A sweeper's litter bin swings out of the tail about a high axis until its front opening points down. This piece forms its bottom and back.

Points are (back, up) in mm from the tipping axis, which is 1,000 mm above the road:
- Side walls, welded on: inner faces 876 mm apart.
- The front edge presses on a foam seal at −666, whose lower limb lies from −665 to −640 up.
- The lid's top is at −400, and is welded to the back.
- Two stiffening bars, 25 mm high, are welded across underneath at −140 and 30 back.
- Everything must stay within 950 mm of the axis to clear the road, and no more than 230 mm behind it.
- Holds at least 250 L, heaped, and 90 kg. Tips by 100° and must empty fully.
- Wet, acid litter. 300 a year.

One folded sheet gives a bottom and back without a cross seam where wet litter lies. It is 2 mm stainless 304, laser-cut and bent three times with a 2 mm inside radius.

From the seal the floor falls at 38°, then at 24°, to a flat 500 mm long at 875 below the axis. The back rises from there. The two slopes cut off the front corner, so the farthest point, the front lip, is 934 mm from the axis and passes 66 mm above the road. After tipping by 100° the steepest slope still stands at 62°, and the rest of the bottom is steeper, so litter slides out.

The front edge is at −655, inside the seal's lower limb. Heaped at 45° from that lip, the section holds about 300 L.

With the bars, the flat spans 170 mm at most. 90 kg spread over it is 2 kPa, which bends the sheet to about 11 MPa. The back runs on 50 mm above the lid.

The part in CadQuery (millimetres):

```python
"""Bin floor."""

import cadquery as cq

TUNNEL_T = 3
TUNNEL_END = 1023
FOAM_T = 12
FOAM_SQUEEZE = 4
BIN_W = 880
BIN_T = 2
TIP_Y = 1700
TIPPER_Z = 1000
BIN_FRONT = TUNNEL_END + TUNNEL_T + FOAM_T - FOAM_SQUEEZE
BIN_FLOOR = ((BIN_FRONT, 345), (1200, 215), (1400, 125), (1900, 125), (1900, 650))


def left_of(path, thickness):
    """The corners of a path moved to its left by the sheet's thickness."""
    points = [cq.Vector(*p) for p in path]
    ways = [(b - a).normalized() for a, b in zip(points, points[1:])]
    far = []
    for p, a, b in zip(points, ways[:1] + ways, ways + ways[-1:]):
        middle = (a + b).normalized()
        q = p + cq.Vector(-middle.y, middle.x) * (thickness / middle.dot(a))
        far.append((q.x, q.y))
    return far


def bends(body, corners):
    """The edges across the sheet at (y, z) corners."""
    places = [cq.Vector(0, y, z) for y, z in corners]
    return body.edges("|X").filter(
        lambda e: any((e.Center() - p).Length < 0.01 for p in places)
    )


def from_tipper(points):
    return [(y - TIP_Y, z - TIPPER_Z) for y, z in points]


BIN_IN = BIN_W / 2 - BIN_T

near = from_tipper(BIN_FLOOR)
far = left_of(near, BIN_T)

floor = (
    cq.Workplane("YZ")
    .workplane(offset=-BIN_IN)
    .polyline(near + far[::-1])
    .close()
    .extrude(2 * BIN_IN)
)
# the inside radius of the bends is the sheet's thickness
floor = bends(floor, near[1:-1]).fillet(2 * BIN_T)
floor = bends(floor, far[1:-1]).fillet(BIN_T)

result = floor
```
